Half of the gearbox that lifts a toy robot's arm. Datum: arm shaft axis and seam with the outer half; x sideways, y up, depth away from the arm (mm). The same piece serves left and right.
- Outer half's rim: x −23 to 23, y −37.8 to 14.6, with the upper corners cut off from (23, 0) to (9.5, 14.6) and from (−14, 14.6) to (−23, −14), and every corner rounded, by 5 to 13. Its three posts, 4.2 across, end at depth 9.6 at (−15.5, −11.3), (16.2, −1) and (17.4, −33), with pilots for 2.2 × 6.5 screws.
- Gear shafts: 2 × 20, centred on the seam, at (9.9, −10.6) and (13.55, −18.8). Gears end at depths 6 and 6.2. Load: up to 14 N.
- Motor: 20 deep, 15 high, 25 long, face at x 7.25, axis y −26.8. Nose 6 × 1.6, tail 10 × 2. Two solder tags, 2 high, stand 2.2 out of the can's back, 7.5 to each side of the seam.
- Arm shaft: its end screw reaches depth 7.8.
- Motor leads, two of 1 mm, leave near (−20, −19) and carry their plug already.
- Stay within depth 14.
- 200,000 a year.

Loads are small, so the case is mainly a locator, with 1.3 mm walls and a depth of 11.6 mm. That holds the motor, which needs 10 mm on this side of the seam.

Two 4.4 mm bosses with 2.15 mm bores take the gear shafts and end 0.2 mm short of the gears, which sets their float. Two cross ribs have half-round seats, one for the motor's nose and one for its tail. A short rib lies over the can. A 3 mm stub faces the arm shaft's end screw 0.7 mm away and limits how far the shaft can move in.

The outer half's posts reach right through to sockets here, 4.4 mm across. They line up the halves, and the short screws pass only 2 mm of wall before they bite.

The leads already have their plug, which won't go through a small hole. So their slot, 2.2 mm wide at the floor and 3.4 mm at the seam, is open to the seam and they are laid in.

It is injection moulded in ABS, and every feature draws straight from the seam.

The part in build123d (millimetres):

```python
"""Arm gear case inner. The seam lies at z = 0 and depth runs toward -Z; the arm is on the +Z side."""

import cmath
import math
from build123d import *

CASE_WALL = 1.3
DRAFT, RIB_DRAFT, PIN_DRAFT = (math.tan(math.radians(a)) for a in (1.2, 0.7, 0.6))
SHUT_DRAFT = math.tan(math.radians(3))  # of a window's edges, along which cavity and core shut on each other
CORNER_R = 0.8
FIT = 0.1
PILOT_D = 2.1
PILOT_DEPTH = 9
BOSS_D = 5.4
CASE_PILOT_D = 1.7
CASE_CLEAR_D = 2.4
CASE_BOSS_D = 4.4
MODULE = 0.5
PINION_OVER = 0.5  # a pinion or its hub stands past the wheel that it drives, so that this clears the pinion's boss at the end of its float
MOTOR_BODY = (20, 15, 25)
MOTOR_NOSE = (6, 1.6)
MOTOR_TAIL = (10, 2)
SHAFT_BORE = 2.15
ARM_TEETH = {"worm wheel": 20, "idler": 26, "pinion": 10, "clutch": 48}
WORM_D, WORM_LENGTH = 6, 9  # single start; lead angle 4.8 degrees, so it holds the arm
IDLER_ANGLE, WORM_WHEEL_ANGLE = -47, -66
ARM_CASE_HALF = 11.6
ARM_CASE_NOSE = 19
ARM_CASE = [(-23, -37.8, 5), (23, -37.8, 5), (23, 0, 8), (9.5, 14.6, 9), (-14, 14.6, 13), (-23, -14, 6)]
ARM_CASE_SCREWS, ARM_CASE_FIN, ARM_CASE_FIN_T = [(-15.5, -11.3), (16.2, -1), (17.4, -33)], ((23, 27), (-32, -17)), 1.6  # the fins are on the outer half only
ARM_LEAD_SLOT = (-20.2, -19.3), 2.6  # open to the seam, so that the leads are laid in with their plug on
ARM_SHAFT_D = 8.7
CLUTCH_Z = (-5.6, 1.4, 5.2, 7.4)
IDLER_Z = (-6, -3, 5, CLUTCH_Z[2] + PINION_OVER)
WORM_WHEEL_Z = (-6.2, -2, 2)  # faces of pinion and wheel


def spun(point, degrees):
    p = complex(*point[:2]) * cmath.rect(1, math.radians(degrees))
    return p.real, p.imag


def plus(*points):
    return tuple(map(sum, zip(*points)))


def polar(radius, degrees):
    return spun((radius, 0), degrees)


def oblong(x0, x1, y0, y1, radius=0):
    return [(x0, y0, radius), (x1, y0, radius), (x1, y1, radius), (x0, y1, radius)]


def around(at, width, height, radius=0):
    return oblong(at[0] - width / 2, at[0] + width / 2, at[1] - height / 2, at[1] + height / 2, radius)


def outline(corners, inset=0.0, step=0.0, z=0.0, lean=0.0):
    """A closed wire through corners (x, y, radius, share), moved in by inset and by each edge's share of step, on a plane at z that rises by lean along Y."""
    corners = [(*c, *(0, 1)[len(c) - 2:]) for c in corners]
    spots = [complex(c[0], c[1] * math.hypot(1, lean)) for c in corners]
    ways = [(b - a) / abs(b - a) for a, b in zip(spots, spots[1:] + spots[:1])]
    hand = math.copysign(1, sum((a.conjugate() * b).imag for a, b in zip(spots, spots[1:] + spots[:1])))
    plane = Plane((0, 0, z), x_dir=(1, 0, 0), z_dir=(0, -lean, 1))
    place = lambda p: plane.from_local_coords((p.real, p.imag))
    runs = []
    for k, corner in enumerate(corners):
        u, v, before, after = ways[k - 1], ways[k], inset + step * corners[k - 1][3], inset + step * corner[3]
        bend = cmath.phase(v / u)
        tip = spots[k] + hand * (before * v - after * u) / math.sin(bend) if abs(bend) > 1e-6 else spots[k] + hand * 1j * u * after
        radius = corner[2] and max(corner[2] - max(before, after) * hand * math.copysign(1, bend), 0.4)
        cut = radius * math.tan(abs(bend) / 2)
        middle = tip + (v - u) / abs(v - u) * radius * (1 / math.cos(bend / 2) - 1) if radius else tip
        runs.append([place(p) for p in (tip - u * cut, middle, tip + v * cut)])
    edges = []
    for run, following, corner in zip(runs, runs[1:] + runs[:1], corners):
        edges += [Edge.make_three_point_arc(*run)] if corner[2] else []
        edges.append(Edge.make_line(run[2], following[0]))
    return Wire(edges)


def ruled(wires):
    """A solid through outlines of the same corners, with flat faces wherever their edges allow."""
    faces = [Face(wires[0]), Face(wires[-1])]
    for low, high in zip(wires, wires[1:]):
        for a, b in zip(low.edges(), high.edges()):
            p, q, r, s = a @ 0, a @ 1, b @ 1, b @ 0
            flat = a.geom_type == GeomType.LINE and abs((q - p).cross(s - p).normalized().dot(r - p)) < 1e-7
            faces.append(Face(Wire.make_polygon([p, q, r, s])) if flat else Face.make_surface_from_curves(a, b))
    return Solid(Shell(faces))


def prism(corners, z0, z1, inset=0.0, draft=DRAFT):
    """An outline drawn from z0 to z1, where it is narrower by its draft."""
    if not draft:
        return Solid.extrude(Face(outline(corners, inset, z=z0)), (0, 0, z1 - z0))
    return ruled([outline(corners, inset, z=z0), outline(corners, inset + draft * abs(z1 - z0), z=z1)])


def faceted(corners, levels, side=1, inset=0.0):
    """A chamfered body on one side of the seam, through levels (height, step, lean). With inset: the room in it, which reaches past the seam."""
    levels = [(*level, 0)[:3] for level in levels]
    normals = [complex(b[0] - a[0], b[1] - a[1]) for a, b in zip(levels, levels[1:])]
    normals = [n / abs(n) for n in normals] + [1j]
    mitres = [1 + (1j / inset if inset else 0)] + [(a + b) / (1 + (a * b.conjugate()).real) for a, b in zip(normals, normals[1:])]
    levels = [(z - inset * m.imag, step - inset * (1 - m.real), lean) for (z, step, lean), m in zip(levels, mitres)]
    if len(levels) > 2 and levels[-1][0] - levels[-2][0] < 0.3:  # a small chamfer has no counterpart inside
        levels[-2:] = [(levels[-1][0], *levels[-2][1:])]
    levels[1] = (levels[1][0], max(levels[1][1], RIB_DRAFT * (levels[1][0] - levels[0][0])), levels[1][2])
    return ruled([outline(corners, inset, step, side * z, side * lean) for z, step, lean in levels])


def turned(profile, at=(0, 0), side=1):
    """A round body from its half section (radius, z)."""
    face = Face(Wire.make_polygon([(r, 0, side * z) for r, z in profile]))
    return Solid.revolve(face, 360, Axis.Z).moved(Location((*at, 0), (0, 0, 37)))


def post(at, diameter, z0, z1, draft=RIB_DRAFT):
    """A round post that has its diameter at z0 and widens toward z1."""
    return turned([(0, z0), (diameter / 2, z0), (diameter / 2 + draft * abs(z1 - z0), z1), (0, z1)], at)


def pit(at, diameter, mouth, floor):
    """A hole that has its diameter at the mouth and narrows toward the floor."""
    return post(at, diameter, mouth, floor, -PIN_DRAFT)


def rod(a, b, radius, end_radius=None):
    way = Vector(b) - Vector(a)
    plane = Plane(a, z_dir=way)
    return Solid.make_cone(radius, end_radius, way.length, plane) if end_radius else Solid.make_cylinder(radius, way.length, plane)


def web(corners, z0, z1):
    """A rib that has this outline at its tip z0, and thickens toward its root z1."""
    return prism(corners, z0, z1, draft=-RIB_DRAFT)


def window(corners, height, side, grow=0.0):
    """A notch through an outer wall, narrowest at its end: its edges lean enough for the mould's halves to shut along them."""
    return prism(corners, side * (height + grow), -side * 1.5, DRAFT * (height + grow) - grow, -SHUT_DRAFT)


def creases(body, least=25):
    """The edges at which two faces meet at more than this angle."""
    faces = {}
    for face in body.faces():
        for edge in face.edges():
            faces.setdefault(edge, []).append(face)
    return [edge for edge, pair in faces.items() if len(pair) == 2 and pair[0].normal_at(edge @ 0.5).get_angle(pair[1].normal_at(edge @ 0.5)) > least]


def coved(room, side):
    """A room whose corners are rounded, but for those of its open face."""
    room = room.solid()
    mouth = min(room.faces(), key=lambda face: side * face.center().Z).edges()
    return room.fillet(CORNER_R, [edge for edge in creases(room) if edge not in mouth])


def seam(side, lean=0.0):
    return Plane((0, 0, 0), x_dir=(1, 0, 0), z_dir=(0, -lean * side, side))


def boss(at, tip, side, diameter=BOSS_D, bore=PILOT_D, reach=42):
    """A hollow boss with a lead-in, from its tip to the wall on this side."""
    level, lead = side * tip, min(0.3, (diameter - bore) / 8)
    root = [(diameter / 2 + RIB_DRAFT * (reach - level), reach), (bore / 2 - PIN_DRAFT * (reach - level), reach)]
    return turned([(bore / 2, level + lead), (bore / 2 + lead, level), (diameter / 2, level), *root], at, side)


def hollow(room, fittings, side, lean=0.0):
    """Shells the part in hand: takes the room out but for its ribs and bosses, which may stand past the seam."""
    add(room.cut(*fittings) if fittings else room, mode=Mode.SUBTRACT)
    plane = seam(side, lean)
    tips = [f.split(plane, Keep.BOTTOM) for f in fittings if min(plane.to_local_coords(Vector(v)).Z for v in f.vertices()) < -0.01]
    if tips:
        add(tips)


def flipped(corners):
    return [(-c[0], *c[1:]) for c in corners]


def centres(a, b):
    return MODULE * (a + b) / 2


IDLER = polar(centres(ARM_TEETH["clutch"], ARM_TEETH["pinion"]), IDLER_ANGLE)
WORM_WHEEL = plus(IDLER, polar(centres(ARM_TEETH["idler"], ARM_TEETH["pinion"]), WORM_WHEEL_ANGLE))
WORM = plus(WORM_WHEEL, (-WORM_LENGTH / 2, -(MODULE * ARM_TEETH["worm wheel"] + WORM_D) / 2))
ARM_MOTOR = plus(WORM, (-MOTOR_NOSE[1] - 0.2, 0))
ARM_CASE_PAD = ARM_CASE_HALF - CASE_WALL - 0.7
ARM_NOSE_D = ARM_SHAFT_D + 3.6


def arm_case_body(side, inset=0.0):
    return faceted(ARM_CASE, [(0, 0), (ARM_CASE_HALF - 1, 0.2), (ARM_CASE_HALF, 1.2)], side, inset)


def arm_lead_slot(grow=0.0):
    (x, y), wide = ARM_LEAD_SLOT
    return window(oblong(x - 5, x + 1.1, y - wide / 2, y + wide / 2), ARM_CASE_HALF + 1, -1, grow)


side = -1

(x, y), wall = ARM_MOTOR, side * ARM_CASE_HALF
back = x - MOTOR_BODY[2] - FIT
ends = [(IDLER, IDLER_Z[-(side > 0)]), (WORM_WHEEL, WORM_WHEEL_Z[-(side > 0)])]
ribs = [boss(at, z + side * 0.2, side, CASE_BOSS_D, SHAFT_BORE) for at, z in ends]
ribs.append(web(oblong(x + FIT + 0.1, x + 1.2, ARM_CASE[0][1], y + 4.6), 0, wall).cut(rod((x - 1, y, 0), (x + 3, y, 0), MOTOR_NOSE[0] / 2 + 0.05)))
tail = web(oblong(back - 1.1, back - 0.1, y - 6.6, y + 6.6), 0, wall)
ribs.append(tail.cut(rod((back - 3, y, 0), (back + 1, y, 0), MOTOR_TAIL[0] / 2 + 0.05), prism(around((back, y), 5, 3.4), 0, side * 9.4)))
ribs.append(web(around((x - 12, y + MOTOR_BODY[1] / 2 + 0.7), 14, 1), side * 2, wall))
with BuildPart() as half:
    add(arm_case_body(side))
    if side > 0:
        ribs += [post(at, CASE_BOSS_D - 0.2, -ARM_CASE_PAD, wall).cut(pit(at, CASE_PILOT_D, -ARM_CASE_PAD, PILOT_DEPTH - ARM_CASE_PAD)) for at in ARM_CASE_SCREWS]
        ribs += [post((0, 0), ARM_NOSE_D, CLUTCH_Z[3] + 0.2, wall)]
    else:
        ribs += [post(at, CASE_BOSS_D + 2, 1 - ARM_CASE_PAD, wall) for at in ARM_CASE_SCREWS] + [post((0, 0), 3, CLUTCH_Z[0] - 2.9, wall)]
    hollow(coved(arm_case_body(side, CASE_WALL), side), ribs, side)
    if side > 0:
        (root, tip), (low, high) = ARM_CASE_FIN
        fin = [(root - 0.5, low), (tip - 1, low), (tip, low + 0.6), (tip, high - 0.6), (tip - 1, high), (root - 0.5, high)]
        add([post((0, 0), ARM_NOSE_D - 0.15, ARM_CASE_NOSE, wall - 0.5), *(prism(corners, 0, ARM_CASE_FIN_T, draft=0) for corners in (fin, flipped(fin)))])
        add(post((0, 0), ARM_SHAFT_D + 0.7, ARM_CASE_NOSE + 1, CLUTCH_Z[3]), mode=Mode.SUBTRACT)
    else:
        add(arm_lead_slot(), mode=Mode.SUBTRACT)
        for at in ARM_CASE_SCREWS:
            add([post(at, CASE_BOSS_D, -ARM_CASE_PAD, 0, 0), post(at, CASE_CLEAR_D, wall - 1, 0, 0)], mode=Mode.SUBTRACT)

result = half.part
```
